In a foam sprayer's pressure tank, solution rises through this piece from a strainer near the floor to a mixer on the crown. Distances run along its axis from the mixer's lower face.

- Mixer: a G1/4 port, tapped 12 mm deep. A loose jet lies in it, with a 9 mm spigot pointing down and an 11.5 mm head. This piece must clamp the head, its end 9 mm inside the port.
- A 3 mm air hole opens in the same face, 9.3 mm off the axis, and must stay free.
- Strainer: female G1/4, takes 9 mm of thread, and reaches 21 mm past the end of this piece. It is 23 mm across.
- The tank's floor crosses the axis at 758 mm, about 5° off square. The strainer must clear it but draw from as low as it can.
- Flow: 2.5 L/min of mild cleaner.
- Yearly need: 1,500.

Length comes first. A 740 mm tube with 9 mm in the port ends 731 mm below the mixer's face, so the strainer's foot is at 752 mm. That leaves about 6 mm to the floor on the axis and 5 mm at the strainer's low edge.

Stock stainless 304 pipe of 13.5 x 2 mm suits both threads: G1/4 is cut 12 mm long at each end with a die head, leaving about 1 mm of wall under the thread. The pipe's outside stays 1 mm clear of the air hole.

The 9.5 mm bore takes the jet's spigot, and the pipe's end face presses on the jet's head, so the jet needs no fixing of its own. At 2.5 L/min the liquid moves at only 0.6 m/s. Both ends are alike and chamfered 1 mm, so the tube can't be fitted the wrong way round.

CAD program (OpenSCAD, mm):

```openscad
// Dip tube, about the middle of its length: the mixer's lower face is at z = 361, 9 mm below the upper end.

$fn = 96;

G14_D = 13.16;
TAPPED = 12;
BREAK = 0.5;  // half the chamfer on the tube's ends
// pipe DN 8, threaded G1/4 at both ends
DIP_D = 13.5;
DIP_WALL = 2;
DIP_L = 740;

eps = 0.01;

module tube() {
    chamfer = 2 * BREAK;
    hull() {
        cylinder(d = G14_D, h = DIP_L - 2 * chamfer, center = true);
        cylinder(d = G14_D - 2 * chamfer, h = DIP_L, center = true);
    }
}

module pipe() {
    cylinder(d = DIP_D, h = DIP_L - 2 * TAPPED, center = true);
}

module bore() {
    cylinder(d = DIP_D - 2 * DIP_WALL, h = DIP_L + 2 * eps, center = true);
}

difference() {
    union() {
        tube();
        pipe();
    }
    bore();
}
```
